- Upper housing of a turbomolecular pump: vacuum inside, air outside. 500 a year.
- Heights count up from its lower joint face.
- Below: a ring of 386 mm outside diameter, with a centring lip 343.8 mm across and 5 mm high, a rubber seal round the lip out to 354.2 mm, and 24 M8 screws from below on 368 mm, reaching 15 mm in.
- Inside: a stator stack 337 mm across, its top at 167.5 mm, 304 mm bore. A 6 mm rubber ring lies there in a groove 4.2 mm deep, 308 mm inside, and must be squeezed 20 to 25%.
- Top at 236 mm: JIS VG250 flange, 350 mm outside, 12 holes of 15 mm on 320 mm, seal groove 275 to 291 mm, 5 mm deep.
- A splinter screen, 268 mm across, sits below the flange face on six M3 screws on 262 mm.
- Carries a 32 kg valve. Must contain a 270 kJ rotor burst and 19 kNm.
- Chlorine-bearing gas, up to 80 °C.

Containment and corrosive gas together point to stainless 304. It is turned from a ring forging, which wastes less than solid bar, then drilled in a jig and electropolished.

The wall is 11 mm thick round the upper stack and 21 mm over the lower 92 mm, where it also has to hold the M8 threads. These are 18 mm deep for 15 mm of screw. At 19 kNm each screw sees 19,000 / (0.184 × 24) = 4.3 kN.

The 344 mm bore drops over the lip with 0.1 mm round it. An inner shoulder at 168 mm stops 0.5 mm above the stack, so the rubber ring is squeezed 1.3 mm, or 22%, while the joint below seats metal to metal.

Above the shoulder the body narrows to a 286 mm neck. That leaves 30 mm or more under the 15 mm flange for the valve's bolts. The screen rests on a ledge 6 mm down, and the throat under it widens toward the blades.

The part in CadQuery (millimetres):

```python
"""Casing. Its lower joint face, from which the brief counts heights, stands at z = 188."""

from math import radians, tan
import cadquery as cq

INLET_Z, FLANGE_R, FLANGE_T, FLANGE_PCD = 424, 175, 15, 320
GROOVE_R, GROOVE_W, GROOVE_H = 137.5, 8, 5
THROAT_R, LEDGE_R, LEDGE_Z, THROAT_Z = 127, 135, 418, 376
NECK_R, NECK_Z, UPPER_R, SHOULDER_Z, LOWER_R, STEP_Z = 143, 379, 183, 362, 193, 280
CASING_BORE_R, CLAMP_Z, JOINT_Z, CASING_SCREW_R = 172, 356, 188, 184
SPACER_R = 152
UP = 1
DOWN = -1


def section(points):
    """Half section about z. A point is (r, z), (r, z, chamfer) or (r, z, 0, radius)."""
    outline = [p[:2] for p in points]
    sketch = cq.Sketch().polygon(outline + outline[:1])
    for r, z, *size in points:
        if any(size):
            corner = sketch.reset().vertices(cq.selectors.NearestToPointSelector((r, z, 0)))
            sketch = corner.chamfer(size[0]) if size[0] else corner.fillet(size[-1])
    return sketch.reset()


def tapped(places, along, size, length, pitch):
    """Tapped holes with drill points; threads stand at their major diameter."""
    r, depth = round(size - pitch, 1) / 2, length + 3 * pitch
    shape = [(0, 0), (size / 2, 0), (size / 2, length), (r, length), (r, depth),
             (0, depth + r / tan(radians(59)))]
    hole = (
        cq.Workplane("XZ")
        .polyline([(x, along * z) for x, z in shape])
        .close()
        .revolve(360, (0, 0, 0), (0, 1, 0))
        .val()
    )
    return places.eachpoint(lambda loc: hole.moved(loc), True)


def groove(r, z, w, h):
    """A groove in a face that looks up, as met going inward."""
    return [(r + w, z), (r + w, z - h), (r, z - h), (r, z)]


CASING = [(CASING_BORE_R, JOINT_Z, 0.5), (LOWER_R, JOINT_Z, 1), (LOWER_R, STEP_Z),
          (UPPER_R, STEP_Z + 7), (UPPER_R, SHOULDER_Z), (NECK_R, NECK_Z), (NECK_R, INLET_Z - FLANGE_T, 0, 2),
          (FLANGE_R, INLET_Z - FLANGE_T, 0.5), (FLANGE_R, INLET_Z, 1), *groove(GROOVE_R, INLET_Z, GROOVE_W, GROOVE_H),
          (LEDGE_R, INLET_Z), (LEDGE_R, LEDGE_Z), (THROAT_R, LEDGE_Z, 0.5), (THROAT_R + 6, THROAT_Z),
          (SPACER_R, CLAMP_Z + 8), (SPACER_R, CLAMP_Z), (CASING_BORE_R, CLAMP_Z)]

inlet_holes = (
    cq.Workplane("XY", origin=(0, 0, INLET_Z))
    .polarArray(FLANGE_PCD / 2, 15, 360, 12)
    .circle(15 / 2)
    .extrude(-(FLANGE_T + 1))
)
screen_taps = tapped(
    cq.Workplane("XY", origin=(0, 0, LEDGE_Z)).polarArray((THROAT_R + LEDGE_R) / 2, 30, 360, 6),
    DOWN, 3, 6, 0.5,
)
casing_taps = tapped(
    cq.Workplane("XY", origin=(0, 0, JOINT_Z)).polarArray(CASING_SCREW_R, 7.5, 360, 24),
    UP, 8, 18, 1.25,
)

result = (
    cq.Workplane("XZ")
    .placeSketch(section(CASING))
    .revolve(360, (0, 0, 0), (0, 1, 0))
    .cut(inlet_holes)
    .cut(screen_taps)
    .cut(casing_taps)
)
```
